- Job: the upright member between two ball nodes in the truss that carries a fuelled upper stage and its spacecraft.
- Lower ball: 110 mm across, centre at height 0. Upper ball: 110 mm across, centre 248 mm straight above. Both are aluminium 6061.
- Load at 4 g along the stack with 1 g across: 48 kN of compression, together with 0.8 kN m of bending at the ends.
- Beside a weld, aluminium of this kind may bear 110 MPa.
- Diagonals join the same balls and need their own room on them.
- Needed: eight a year.

Bending does more harm here than the straight load, so I want a stout round tube. With 60 mm outside and a 10 mm wall it has 1,571 mm² and a section modulus of 17,000 mm³. That gives 31 MPa from the 48 kN and 47 MPa from bending, 78 MPa in all, against 110 MPa. A 5 mm wall would reach about 128 MPa and fail.

The material is 6061, like the balls, so that they weld together. The ends are sawn square. The edge of the 40 mm bore seats on each ball and centres the post without any shaping. Outside that edge the ball falls away by about 5 mm, which leaves a ready groove for the weld. From seat to seat the post measures 145.5 mm.

The two balls shut the post's bore. Without a vent, the air heated inside would blow through the last of the weld and leave it porous. So the post has a 3 mm hole through one side of its wall at mid-length, 73 mm from either end and well away from both welds. It is drilled before the post is welded in, and stays open. It takes 30 mm² of the 1,571, in metal that the welding doesn't soften.

The model, in build123d:

```python
"""Truss post. Its lower end is z = 0, which lies 51.2 mm above the lower ball's centre."""

import math
from build123d import *

SEAT_GAP = 0.12  # between a shell and the doubler that is welded on it
SKIRT_Z = -3288
SKIRT_H = 800
FRAME_Z = SKIRT_Z + SKIRT_H
FRAME_T = 10
FRAME_TOP = FRAME_Z + FRAME_T
EQUATOR_Z = -1682
TANK_ANGLE = 66
TANK_AT = 1000
TANK_R = 645
TANK_T = 5
STAGE_DOUBLER_T = 10
BAY_AT = 1144
BAY_R = 499
BAY_T = 4
SHELF_T = 8
NODE_ANGLE, NODE_AT, NODE_R, NODE_LOW, NODE_HIGH = 22.5, 1545, 40, FRAME_TOP + 60, -2170
TRUSS_NODE_R = 55
POST_VENT_D = 3  # lets the heated air out while the post is welded between its balls
OUTRIGGER_R = 1483
OUTRIGGER_Z = -872
ANTENNA_NODE = (1490, 60, -1075)


def sin(angle):
    return math.sin(math.radians(angle))


def cos(angle):
    return math.cos(math.radians(angle))


def polar(r, angle, z=0):
    return Vector(r * cos(angle), r * sin(angle), z)


def tube(d, wall, length):
    with BuildPart() as piece:
        with BuildSketch():
            Circle(d / 2)
            Circle(d / 2 - wall, mode=Mode.SUBTRACT)
        extrude(amount=length)
    return piece.part


TANKS = [polar(TANK_AT, side * TANK_ANGLE, EQUATOR_Z) for side in (1, -1)]
BAY = polar(BAY_AT, 0, EQUATOR_Z)
TANK_OUT, BAY_OUT = TANK_R + TANK_T, BAY_R + BAY_T
OUTRIGGER = polar(OUTRIGGER_R, 90, OUTRIGGER_Z)
TUBES = {
    "Truss post": (60, 10, polar(NODE_AT, 0, NODE_LOW), TRUSS_NODE_R, polar(NODE_AT, 0, NODE_HIGH), TRUSS_NODE_R),
    "Truss diagonal": (40, 8, polar(NODE_AT, 0, NODE_LOW), TRUSS_NODE_R, polar(NODE_AT, 45, NODE_HIGH), TRUSS_NODE_R),
    "Bay stub": (32, 5, polar(NODE_AT, NODE_ANGLE, NODE_HIGH), TRUSS_NODE_R, BAY + Vector(SHELF_T / 2, 0, 0), BAY_OUT + SEAT_GAP + STAGE_DOUBLER_T),
    "Sphere collar": (200, 4, TANKS[0], TANK_OUT, BAY - Vector(SHELF_T / 2, 0, 0), BAY_OUT),
    "Outrigger strut": (30, 3, TANKS[0], TANK_OUT + SEAT_GAP + STAGE_DOUBLER_T, OUTRIGGER, NODE_R),
    "Antenna strut": (40, 3, BAY + Vector(SHELF_T / 2, 0, 0), BAY_OUT + SEAT_GAP + STAGE_DOUBLER_T, Vector(ANTENNA_NODE), NODE_R),
}


def tube_ends(name):
    """How far from the first centre the tube starts, and its length."""
    d, wall, a, ra, b, rb = TUBES[name]
    start, end = [math.sqrt(r**2 - (d / 2 - wall) ** 2) for r in (ra, rb)]
    return start + 0.01, round((b - a).length - start - end - 0.02, 2)


name = "Truss post"
d, wall = TUBES[name][:2]
length = tube_ends(name)[1]

with BuildPart() as post:
    add(tube(d, wall, length))
    # The vent starts on the axis, so it goes through one side only
    add(Solid.make_cylinder(POST_VENT_D / 2, d, Plane((0, 0, length / 2), z_dir=(1, 0, 0))), mode=Mode.SUBTRACT)

result = post.part
```
